- What it does: keeps the front bearing of a steering pinion in its housing and carries the small circuit board that reads the pinion's angle.
- Datum: the housing's front face and the pinion's axis.
- Housing: bore 31.98; four M3 threads at the corners of a 31 mm square; flat face at least 32 around the axis.
- Bearing 6804: outside 32, inner ring 23.8 across, outer face 4 behind the datum. The inner ring turns.
- A magnet on a 16 mm head turns on the axis, with its face 1 in front of the datum. The board's near face must stand 3 from it.
- Board: 40 × 40, with holes on the same 31 mm square.
- Straight-cut gear, so hardly any thrust. Dry, inside the hull.
- 200 needed yearly.

This is a round flange with a spigot, so it is turned from 6061 bar and then drilled. Aluminium also keeps steel away from the magnet.

The flange is 4 thick. With the magnet's face 1 in front of the housing, that puts the board at the 3 mm it needs. The same four M3 screws hold board and cover, through 3.4 holes. The flange is 53 across, which leaves 2.9 of metal outside each hole.

The spigot is 31.94 across, so it centres in the bore, and 3.9 long. It stops 0.1 short of the bearing: the flange seats on the housing and the bearing isn't squeezed. The window through the middle is 26 across. It clears the turning inner ring by 1.1 all round, so only the outer ring can touch the cover, and the 16 mm magnet head turns freely inside it.

The part in CadQuery (millimetres):

```python
"""Sensor cover."""

import cadquery as cq

CLEAR = {3: 3.4, 4: 4.5, 5: 5.5, 6: 6.6, 8: 8.4}  # clearance holes
LEAD = 0.5
PLATE = 4
BOX_FRONT = -19
BOX_BORE = 31.98
PINION_SEATS = (-15, 14)
SENSOR_HOLE = 15.5
SENSOR_COVER_D = 55

SENSOR_SPIGOT = PINION_SEATS[0] - BOX_FRONT - 0.1
SENSOR_COVER = [
    (BOX_BORE / 2 - 0.02 - LEAD, -SENSOR_SPIGOT),
    (BOX_BORE / 2 - 0.02, LEAD - SENSOR_SPIGOT),
    (BOX_BORE / 2 - 0.02, 0),
    (SENSOR_COVER_D / 2 - 1, 0),
    (SENSOR_COVER_D / 2 - 1, PLATE),
]
SENSOR_WINDOW = 26

# holds the front bearing and carries the angle board
cover = (
    cq.Workplane("XZ")
    .polyline([(SENSOR_WINDOW / 2, -SENSOR_SPIGOT), *SENSOR_COVER, (SENSOR_WINDOW / 2, PLATE)])
    .close()
    .revolve(360, (0, 0, 0), (0, 1, 0))
    .copyWorkplane(cq.Workplane("XY", origin=(0, 0, PLATE)))
    .rarray(2 * SENSOR_HOLE, 2 * SENSOR_HOLE, 2, 2)
    .hole(CLEAR[3])
)

result = cover
```
